This shaft joins a frameless motor's rotor to a planetary reducer and a holding brake inside a closed wheel drive, at up to 4,400 rpm and 1.1 N m, 120 a year. Along the axis from the front face of its only bearing, a 688 (8 × 16 × 5 mm), the reducer's sun gear lies from −30 to −18 and centres the front end, the rotor ring (12 mm bore, glued on) from −15 to −2, and the brake's hub from 7.5 to 27.5; sun and hub have 8 mm bores with a flat 3.5 mm from the axis. An encoder reads a 6 × 3 mm magnet that is glued to the rear end, with its near face at 29.

Torque is small here: 1.1 N m on 8 mm gives 11 MPa. Free-cutting 303 stainless is strong enough and turns easily. It is also practically non-magnetic, so it does not draw the field away from the encoder's magnet on its end.

The steps follow the order of assembly. A 15 mm collar from −17 to −15 stops the rotor ring, which slides on from the rear over a seat 0.03 mm under 12. Behind it the shaft drops to 10 mm, a shoulder that touches only the bearing's inner ring. The bearing seat is 0.006 mm over 8 mm, and the tail behind it 0.02 mm under, so the bearing is pressed over its own length and no further.

Flats 0.5 mm deep at both ends drive the sun and the brake's hub. They need no keys, and one milling set-up cuts both.

The model, in build123d:

```python
"""Rotor shaft."""

from functools import cache
from math import hypot
from build123d import *

def pair(half):
    return -half, half


def middle(span):
    return (span[0] + span[1]) / 2


def size(span):
    return span[1] - span[0]


LEAD_IN = 0.5
GRIP = 0.006  # on a shaft where a bearing is pressed on: k5
JOURNAL_D = 8
FLAT_DEPTH = 0.5
REDUCER_Y = (90, 116)
STATOR_Y = (119, 132)
MOTOR_END = 141
ROTOR_BEARING_Y, ROTOR_SHAFT_Y, ROTOR_SEAT_D = 134, (106, 163), 12
ADD = Mode.ADD
CUT = Mode.SUBTRACT


def outline(corners):
    """A sketch through corners (u, v) or (u, v, radius)."""
    with BuildSketch() as sketch:
        Polygon(*[c[:2] for c in corners], align=None)
        for radius in sorted({c[2] for c in corners if len(c) > 2}):
            wanted = [Vector(*c[:2]) for c in corners if c[2:] == (radius,)]
            fillet([v for v in sketch.vertices() if any((v.center() - w).length < 1e-4 for w in wanted)], radius)
    return sketch.sketch


def pad(u, v, radius=0):
    """A rectangle over two spans."""
    with BuildSketch() as sketch:
        with Locations((middle(u), middle(v))):
            RectangleRounded(abs(size(u)), abs(size(v)), radius) if radius else Rectangle(abs(size(u)), abs(size(v)))
    return sketch.sketch


def prism(axis, sketch, span, mode=ADD):
    """Extrudes a sketch along an axis, over a span. It is drawn in the other two coordinates."""
    low, high = sorted(span)
    plane = {"x": Plane.YZ.offset(low), "y": Plane.XZ.offset(-high), "z": Plane.XY.offset(low)}[axis]
    extrude(plane * sketch, amount=high - low, dir=plane.z_dir, mode=mode)


def block(x, y, z, mode=ADD):
    prism("z", pad(x, y), z, mode)


def section(steps):
    """Half the section of a turned piece: (diameter, z), with a chamfer as third or a radius as fourth size."""
    corners = []
    for k, (d, z, *edge) in enumerate(steps):
        if len(edge) == 1:
            for other in steps[k - 1], steps[(k + 1) % len(steps)]:
                du, dv = (other[0] - d) / 2, other[1] - z
                corners.append((d / 2 + du * edge[0] / hypot(du, dv), z + dv * edge[0] / hypot(du, dv)))
        else:
            corners.append((d / 2, z, *edge[1:]))
    return outline(corners)


def turned(*steps, mode=ADD):
    revolve(Plane.XZ * section(steps), Axis.Z, mode=mode)


def rotor_shaft_blank():
    with BuildPart() as part:
        front, rear = ROTOR_SHAFT_Y
        turned((0, front), (JOURNAL_D - 0.02, front, LEAD_IN), (JOURNAL_D - 0.02, REDUCER_Y[1] + 1), (ROTOR_SEAT_D + 3, REDUCER_Y[1] + 1), (ROTOR_SEAT_D + 3, STATOR_Y[0]), (ROTOR_SEAT_D - 0.03, STATOR_Y[0]),
               (ROTOR_SEAT_D - 0.03, STATOR_Y[1], LEAD_IN), (10, STATOR_Y[1]), (10, ROTOR_BEARING_Y), (JOURNAL_D + GRIP, ROTOR_BEARING_Y), (JOURNAL_D + GRIP, MOTOR_END - 2),
               (JOURNAL_D - 0.02, MOTOR_END - 1), (JOURNAL_D - 0.02, rear, LEAD_IN), (0, rear))
    return part.part


def shaft_flat(d, span, mode=CUT):
    block((d / 2 - FLAT_DEPTH, d), pair(d), span, mode)


@cache
def make_rotor_shaft():
    """Flats drive the reducer's sun and the brake's hub. z runs toward the rear; the bearing's front face lies at z = 134."""
    blank = rotor_shaft_blank()
    with BuildPart() as part:
        add(blank)
        shaft_flat(JOURNAL_D, (ROTOR_SHAFT_Y[0], REDUCER_Y[1] + 0.5))
        shaft_flat(JOURNAL_D, (MOTOR_END, ROTOR_SHAFT_Y[1]))
    return part.part


result = make_rotor_shaft()
```
